Two small ball bearings share a shaft in a robot's wrist. This part keeps their inner rings apart and passes the bevel gear's thrust from one to the other.

- Shaft: 8.004 mm, ground.
- Facing sides of the bearings: 22 mm apart.
- Inner rings: about 11.9 mm outside diameter. The outer rings stand still and must not be touched.
- Housing bore round it: 19 mm. Its shoulder and the washers screwed on at its mouth hold the outer rings between them, 34 mm apart: two 6 mm bearings and the 22 mm gap.
- Thrust: about 90 N at peak torque. It also takes the push when the second bearing is pressed on.
- Turns with the shaft at up to 515 rpm, in grease.
- One per robot, 3,000 a year.

The length is 22 mm, +0/-0.05 mm. A longer spacer would force the inner rings apart while the outer rings are held, and so load the balls; a much shorter one would leave the shaft end play and shift the bevel gear, whose shims make up only 0.1 mm either way. Both ends must also be square, or they would tilt the bearing rings.

A bore of 8.2 mm slides over the ground shaft without scratching it. The outside is 10.5 mm, which bears on the inner rings and stays 0.7 mm a side within their edge, so it cannot rub on the outer rings. That leaves a wall of 1.15 mm and, at the chamfered ends, an area of π/4 x (9.9² - 8.8²) = 16 mm². The thrust makes 90/16 = 5.6 MPa, so strength does not choose the material.

Free-cutting steel does: it turns cleanly and is parted off bar in one chucking. It runs in grease and needs no coating.

CAD program (CadQuery, mm):

```python
"""Twist spacer."""

import cadquery as cq

PINION_BEARING = (8, 19, 6)
SHAFT_BEARINGS = (22, 50)

length = SHAFT_BEARINGS[1] - SHAFT_BEARINGS[0] - PINION_BEARING[2]

spacer = (
    cq.Workplane("XY")
    .circle(10.5 / 2)
    .circle(8.2 / 2)
    .extrude(length)
    .edges("%CIRCLE")
    .chamfer(0.3)
)

result = spacer
```
